The front half of our robot's base is open, so its two long side rails could spread or close. Design the tie between them.

The rails are 25 mm square 6061 tube in a welded frame. Their centres are 415 mm either side of the centreline, and their undersides are 87.5 mm above the floor. They run through unbroken, and where the tie goes two webbing slings hang between them at rail height, so it has to pass beneath. Keep at least 60 mm clear above the floor.

When a loaded front castor scrubs sideways, the tie sees about 200 N along its length, in push or pull. It works indoors on carpet. We build one robot.

A straight piece of 20 mm square 6061 tube with a 3 mm wall does this. It welds to the rails without mixing alloys and needs only two saw cuts.

It is 855 mm long, so each end finishes flush with a rail's outer face and the weld can run across the rail's whole 25 mm width. Set under the rails, it leaves 87.5 − 20 = 67.5 mm to the floor.

Strength isn't the issue. The section is 204 mm², so 200 N gives 1 MPa. In push, the buckling load over 830 mm is π² × 69,000 × 10,132 / 830² = 10,000 N. The tube has no holes or slots, as nothing else mounts on it.

The model, in FreeCAD:

```python
"""Cross bar, drawn along X about its own middle, which lies on the robot's centreline, 77.5 mm above the floor."""

import FreeCAD as App
import Part
from FreeCAD import Vector


BIG, SMALL, WALL = 25, 20, 3  # square tubes
RAIL_Y = 415


def square_tube(size, start, end):
    length = end - start
    bore = size - 2 * WALL
    outside = Part.makeBox(length, size, size, Vector(start, -size / 2, -size / 2))
    inside = Part.makeBox(length + 2 * size, bore, bore, Vector(start - size, -bore / 2, -bore / 2))
    return outside.cut(inside)


bar = square_tube(SMALL, -RAIL_Y - BIG / 2, RAIL_Y + BIG / 2)

result = bar
Part.show(result)
```
